A mower's camera looks out through the sloping face of its head. Design that face.

Datum: the foot of the face on the centre line; x up the slope, z outward, in mm. The face looks forward and 51° down.
- Opening in the head: x from 2 to 86 at z = 0, about 61 wide, upper corners rounded over 14 along x and 11 across. Its upper end leans back by 38°, to x = 92 at z = −7. At the foot the head has no wall: the face stands there on sponge tape, pressed to 2 thick on the bonnet, whose surface runs from x = 0 at z = 0 to −4.6 at z = −7. The face goes in from below, before the head is set on the bonnet. Four rests stand at z = −7. The seam should be narrow and take sealant.
- Camera: lens axis at x = 64. On a board 1.6 thick stand a block 20 square and 4 high, then a barrel 14 across that ends 9 above the board; the glass, 10 across, ends at 10.2. Two 2.9 × 9.5 thread-forming screws at y = ±20, from behind.
- An O-ring 14 × 2.5 round the barrel seals against the block.

The glass must see 65° to every side and stay behind the face. IPX5 hose, sun. 50,000 a year.

The face is a shallow tray in black ASA, injection moulded: a 2.5 mm plate with a skirt that reaches back 7 mm to the four rests. The skirt gives the sealant a deep joint, while only a narrow seam shows. The gap is 0.2 mm at the upper end and 0.3 to 0.6 mm at the sides, where the tray has its own draft. At the foot the skirt stands on the sponge tape.

Two bosses hold the camera's board at z = −14, so the glass ends 3.8 mm behind the face, safe from knocks. In front of it a round recess opens to 32 mm. The free view from the glass's tip is then atan(16 / 3.8), about 77° to each side. The glass's rim, 5 mm off the axis and 5 mm behind the face, sets the size: from there the view is atan(11 / 5), nearly 66°, where 65° is asked for. A recess of 30 mm would leave only atan(10 / 5), about 63°, and miss by nearly 2°. The cone round the recess is 36 mm across, which makes its wall 2.2 mm thick.

The recess's floor ends at z = −8 and the camera's block at −10. That leaves 2 mm for the 2.5 mm O-ring, a squeeze of 20%. The barrel passes a 14.2 mm hole. The screws bite nearly 8 mm into the bosses, whose pilot holes stop 2.5 mm short of the outside, so nothing pierces the face but the lens.

CAD program (build123d, mm):

```python
"""Head face."""

import math
from build123d import *

def both(half):
    """A closed outline from its corners (x, y, radius) on the right side, front to rear."""
    return [(x, -y, r) for x, y, r in half] + half[::-1]


def lean(height, draft):
    return abs(height) * math.tan(math.radians(draft))


THIN = 2.5
DRAFT, RIB_DRAFT = 1, 0.6
BIG, MID, SMALL = 4.2, 3.5, 2.9
BOSS = {BIG: 8.4, MID: 7, SMALL: 6}
PILOT = {BIG: 3.3, MID: 2.8, SMALL: 2.3}
BONNET = ((-182, 0, 196), (-0.324, 0, 1))
HEAD = both([(-232, 36, 16), (-38, 32, 8)])
FACE_ANGLE, FACE_FOOT, LENS_UP = 39, -160, 64
HEAD_SPAN, HEAD_WALL = (195, 300), 4
FACE_SKIRT, GLUE_GAP, FACE_SIDES = 7, 0.2, both([(-1.5, 29.9, 0), (100, 30.4, 0)])
HEAD_REBATE = 2


def outline(corners, inset=0, z=0):
    """The outline through corners (x, y, radius), moved inward by inset."""
    if sum(a[0] * b[1] - b[0] * a[1] for a, b in zip(corners, corners[1:] + corners[:1])) < 0:
        corners = corners[::-1]
    spots, arcs = [Vector(x, y, z) for x, y, _ in corners], []
    for k, spot in enumerate(spots):
        come, go = (spot - spots[k - 1]).normalized(), (spots[(k + 1) % len(spots)] - spot).normalized()
        turn = math.atan2(come.cross(go).Z, come.dot(go))
        inward = Vector(-come.Y - go.Y, come.X + go.X).normalized()
        spot = spot + inward * (inset / math.cos(turn / 2))
        r = max(corners[k][2] - math.copysign(1, turn) * inset, 0.4) if corners[k][2] else 0
        run = r * abs(math.tan(turn / 2))
        arcs.append((spot - come * run, spot + inward * math.copysign(r / math.cos(turn / 2) - r, turn), spot + go * run, r))
    edges = []
    for (start, middle, end, r), following in zip(arcs, arcs[1:] + arcs[:1]):
        edges += [Edge.make_three_point_arc(start, middle, end)] if r else []
        edges.append(Edge.make_line(end, following[0]))
    return Wire(edges)


def taper(corners, z0, z1, inset=0, draft=DRAFT):
    """A block with that outline at z0, which narrows toward z1 by its draft."""
    return Solid.make_loft([outline(corners, inset, z0), outline(corners, inset + lean(z1 - z0, draft), z1)], ruled=True)


def cone(at, d, z0, z1, draft=RIB_DRAFT):
    """Round, d across at z0 and narrowing toward z1."""
    plane = Plane((*at, z0), x_dir=(1, 0, 0), z_dir=(0, 0, z1 - z0))
    return Solid.make_cone(d / 2, d / 2 - lean(z1 - z0, draft), abs(z1 - z0), plane) if draft else Solid.make_cylinder(d / 2, abs(z1 - z0), plane)


def pin(at, d, z0, z1):
    return cone(at, d, z0, z1, 0)


def boss(at, d, tip, root, draft=RIB_DRAFT):
    return cone(at, d, tip, root, -draft)


def under(planes, drop=0, block=None):
    """What lies of the block under all those planes and their twins on the left, each lowered by drop."""
    block = block or Solid.make_box(800, 600, 440, Plane((-320, -300, -60)))
    for (x, y, z), (a, b, c) in planes:
        for side in (1, -1) if b else (1,):
            normal = Vector(a, side * b, c).normalized()
            block = block.split(Plane(Vector(x, side * y, z) - normal * drop, z_dir=normal), Keep.BOTTOM)
    return block


def level(planes, at):
    """The height of those planes over a spot."""
    return min(z - (a * (at[0] - x) + b * (abs(at[1]) - y)) / c for (x, y, z), (a, b, c) in planes)


def common(a, b):
    return max(a.intersect(b).solids(), key=lambda s: s.volume)


def pilot(at, d, mouth, end):
    """The cored hole for a thread-forming screw of that diameter."""
    return cone(at, PILOT[d] + 0.1, mouth, end, 0.55)


FACE = Plane((FACE_FOOT, 0, level([BONNET], (FACE_FOOT, 0))), x_dir=(-math.cos(math.radians(FACE_ANGLE)), 0, math.sin(math.radians(FACE_ANGLE))), z_dir=(-math.sin(math.radians(FACE_ANGLE)), 0, -math.cos(math.radians(FACE_ANGLE))))
CAMERA_SCREWS = [(LENS_UP, -20), (LENS_UP, 20)]


def face_body(t):
    """The face's outside, a shallow tray that follows the head's walls and the bonnet; with t, the room within."""
    room = taper(HEAD, *HEAD_SPAN, HEAD_WALL + GLUE_GAP + t) - under([BONNET], -HEAD_REBATE - t)
    return common(FACE.to_local_coords(room), taper(FACE_SIDES, -FACE_SKIRT, -t, t, RIB_DRAFT))


lens = (LENS_UP, 0)
with BuildPart() as face:
    add(face_body(0))
    add(face_body(THIN), mode=Mode.SUBTRACT)
    add([cone(lens, 36, -1, -8, 20), *(boss(at, BOSS[SMALL], -14, -1) for at in CAMERA_SCREWS)])
    # The recess opens wide enough for 65 degrees from the glass's rim
    add([cone(lens, 32, 0, -6, 20), pin(lens, 14.2, -5, -9), *(pilot(at, SMALL, -14, -THIN) for at in CAMERA_SCREWS)], mode=Mode.SUBTRACT)

result = face.part
```
